Design the foot for the front leg of an 8 kg drone that lands vertically on grass, gravel and wet asphalt. Each aircraft has two, so 200 a year.

The leg is a flat aluminium spring, 4.76 mm thick and 10 mm wide at its end, which comes down at 52° below level. The middle of its end face must stand 6 mm above the ground. The last 9 mm of the leg are free for you, and the foot stays on for good.

A normal landing presses 140 N on the foot, the hardest 440 N. The leg then spreads, so the foot scrubs outward, by about 8 mm in a normal landing and 25 mm in the hardest, while the leg's angle changes. It lives outdoors in sun, rain and dust.

The leg changes its angle as it yields, so the foot is a roll: a 12 mm cylinder centred on the leg's end keeps the same 6 mm below it at any angle. It is 24 mm long to spread the load on soft ground, with its round edges eased by 1.2 mm.

EPDM stands sun and rain, and rubber grips and damps the scrub. Between the ground and the lower corner of the leg's end lie about 4.5 mm of it, so metal does not reach the ground.

A pocket of 10 x 4.76 mm, 9 deep, takes the leg and is glued. Its walls are 2 mm on the flat sides and 7 at the edges.

The foot is pressed in a small mould that parts through the roll's axis, and a core forms the pocket. At 200 a year one simple cavity is enough.

The part in CadQuery (millimetres):

```python
"""Foot, drawn with the leg level: the origin is the middle of the leg's end face, and x runs along the leg and out of its end."""

import math

import cadquery as cq

LEG_TIP_W = 10
LEG_T = 4.76
FOOT_D, FOOT_L, FOOT_GRIP = 12, 24, 9

grip_z = (LEG_T + 4) / 2
grip_x = -math.sqrt((FOOT_D / 2) ** 2 - grip_z**2)  # where the grip meets the round

foot = (
    cq.Workplane("XZ")
    .moveTo(grip_x, -grip_z)
    .lineTo(-FOOT_GRIP, -grip_z)
    .lineTo(-FOOT_GRIP, grip_z)
    .lineTo(grip_x, grip_z)
    .threePointArc((FOOT_D / 2, 0), (grip_x, -grip_z))
    .close()
    .extrude(FOOT_L / 2, both=True)
    .edges("%CIRCLE")
    .fillet(1.2)
)

leg = cq.Workplane("XY").box(2 * FOOT_GRIP, LEG_TIP_W, LEG_T).translate((-FOOT_GRIP, 0, 0))

result = foot.cut(leg)
```
